Needed 200,000 times a year, this is the first and fastest wheel of a small servo's gear train. A 7-tooth steel pinion (module 0.3, pressure angle 25°, shift +0.4) drives it 5:1 at 6.3 mm centres, up to 3,600 rpm and 9.4 mN m, in grease. It is carried by a hardened pinion whose eight ground-down teeth form a seat 2.54 mm across and 0.6 mm long. Measured from the seat's lower end, a fixed deck lies 0.2 mm below and a moving stop pin passes 0.95 mm above; a 3.6 mm shaft stands 7.4 mm from the wheel's axis.

The tooth force is only 9.4 / 5.25 = 1.8 N, so a flat brass disc 0.6 mm thick is enough: 1.8 / (0.6 × 0.3) = 10 MPa, or about 35 with form and notch. A disc that thin is blanked from C260 strip, then reamed and hobbed, which wastes less brass and time than parting it from bar.

5:1 gives 35 teeth. Their shift of −0.4 balances the pinion's, so the pair runs at the plain 6.3 mm. The tip circle is 10.86 mm, which passes the neighbouring shaft by 7.4 − 5.43 − 1.8 = 0.17 mm.

The bore is a plain 2.5 mm. The seat's eight hard stubs are 0.04 mm larger and bite into the soft brass, so the joint carries torque without a key. One edge of the bore is broken by 0.1 mm for the press.

CAD program (FreeCAD, mm):

```python
"""First wheel."""

import FreeCAD as App
import Part
from FreeCAD import Vector
from math import acos, cos, pi, radians, sin, tan

EDGE_BREAK = 0.1
FAST_MODULE = 0.3
PRESSURE_ANGLE = 25
FAST_SHIFT = 0.4
FAST_THINNING = 0.04
FIRST_FACE = 0.6

module = FAST_MODULE
teeth = 35
shift = -FAST_SHIFT
addendum = 1
thinning = FAST_THINNING
face = FIRST_FACE
bore = 2.5

tip_d = module * (teeth + 2 * addendum + 2 * shift)
root_d = module * (teeth - 2.5 + 2 * shift)


def tooth_gaps(height):
    """All the gaps of an involute gear whose first tooth points along +x."""
    angle = radians(PRESSURE_ANGLE)
    base_r, root_r, out_r = module * teeth / 2 * cos(angle), root_d / 2, tip_d / 2 + 0.01
    thickness = module * (pi / 2 + 2 * shift * tan(angle)) - thinning

    def flank(r, side):
        rolled = acos(min(base_r / r, 1))
        half_tooth = thickness / (module * teeth) + tan(angle) - angle - (tan(rolled) - rolled)
        turn = side * (pi / teeth - half_tooth)
        return Vector(r * cos(turn), r * sin(turn), 0)

    start_r = max(base_r, root_r)
    mid_r = 0.6 * start_r + 0.4 * out_r
    edges = [
        Part.Arc(flank(start_r, -1), flank(mid_r, -1), flank(out_r, -1)).toShape(),
        Part.Arc(flank(out_r, -1), Vector(out_r, 0, 0), flank(out_r, 1)).toShape(),
        Part.Arc(flank(out_r, 1), flank(mid_r, 1), flank(start_r, 1)).toShape(),
    ]
    if start_r > root_r:
        edges.append(Part.LineSegment(flank(start_r, 1), flank(root_r, 1)).toShape())
    edges.append(Part.Arc(flank(root_r, 1), Vector(root_r, 0, 0), flank(root_r, -1)).toShape())
    if start_r > root_r:
        edges.append(Part.LineSegment(flank(root_r, -1), flank(start_r, -1)).toShape())

    gap = Part.Face(Part.Wire(edges)).extrude(Vector(0, 0, height))
    return [gap.rotated(Vector(0, 0, 0), Vector(0, 0, 1), (i + 0.5) * 360 / teeth) for i in range(teeth)]


# The seam of the blank lies in a gap, so that every tooth tip stays one face
blank = Part.makeCylinder(tip_d / 2, face)
blank.rotate(Vector(0, 0, 0), Vector(0, 0, 1), 180 / teeth)
wheel = blank.cut(tooth_gaps(face))

# Bore, with its lead-in at the top
wheel = wheel.cut(Part.makeCylinder(bore / 2, face))
wheel = wheel.cut(Part.makeCone(bore / 2, bore / 2 + EDGE_BREAK, EDGE_BREAK, Vector(0, 0, face - EDGE_BREAK)))

result = wheel.removeSplitter()
Part.show(result)
```
